Each jaw of a welding chuck slides radially in an iron way and presses down on a replaceable wearing surface beside it. This is that surface on one side.

Coordinates: x outward from the chuck's axis, y sideways from the jaw's middle, z forward from the iron face.

- The iron face runs from 312.5 to 450 mm radius, with M6 threads at x 325 and 438, y 34.
- The jaw's groove has its floor at y 14.47 and its pressing face at z 6.03. The jaw's side is at y 21. The iron rib at y 14.5 guides the jaw sideways, and this part must not.
- Load: up to 17.5 kN, spread over about 51 mm of length, while the jaw slides under grease or dry film.
- Lines on the jaw stand at x 340 and x 425 at the ends of its range, and the fitter needs marks to read them by.
- 90 a year, in weld spatter.

The jaw touches only a narrow edge, from the strip's chamfer at y 16 to the jaw's side at y 21. Over 51 mm the mean pressure is 17,500 / (5 × 51) = 69 MPa, with about twice that at the peak. That edge has to be hard, so I mill the strip from 42CrMo4, induction harden the edge and grind it.

Thickness is 6 mm, which leaves 0.03 mm under the jaw's groove. The inner edge stands at y 15.5, 1 mm behind the rib, so the rib alone guides sideways.

The strip reaches out to y 47 to make room for two countersunk M6 screws. Their 14 mm sinks begin at y 27, 6 mm clear of the jaw. The jaw only presses down, so the screws merely locate. The ends follow the iron's two radii, and two 0.4 mm deep lines cross the top at x 340 and 425.

The part in CadQuery (millimetres):

```python
"""Keeper strip."""

import cadquery as cq

FACE_R = 450
BORE_R = 312.5
SCREWS = {6: (1, 6.6, 11, 10, 5), 8: (1.25, 9, 14, 13, 6), 12: (1.75, 13.5, 20, 18, 10), 16: (2, 17.5, 26, 24, 14)}
STRIP_IN, KEEPER_OUT, GUIDE_OUT, STRIP_TOP = 15.5, 47, 55, 6
STRIP_CHAMFER = 0.5
KEEPER_SCREWS = [(325, 34), (438, 34)]
KEEPER_SINK_D = 14
MARKS, MARK_DEEP = (340, 425), 0.4  # two index lines across each strip


def band(r0, r1, y0, y1, height):
    """The part of a ring that lies along +x between two parallels."""
    bar = cq.Workplane("XY").center(r1, (y0 + y1) / 2).rect(2 * r1, y1 - y0).extrude(height)
    return cq.Workplane("XY").circle(r1).circle(r0).extrude(height).intersect(bar)


def index_lines(y):
    return (
        cq.Workplane("XZ", origin=(0, y, 0))
        .pushPoints([(x, STRIP_TOP) for x in MARKS])
        .polygon(4, 2 * MARK_DEEP)
        .extrude(GUIDE_OUT, both=True)
    )


strip = (
    band(BORE_R, FACE_R, STRIP_IN, KEEPER_OUT, STRIP_TOP)
    .faces(">Z")
    .edges()
    .chamfer(STRIP_CHAMFER)
    .faces(">Z")
    .workplane(origin=(0, 0, 0))
    .pushPoints(KEEPER_SCREWS)
    .cskHole(SCREWS[6][1], KEEPER_SINK_D, 90)
    .cut(index_lines(STRIP_IN))
)

result = strip
```
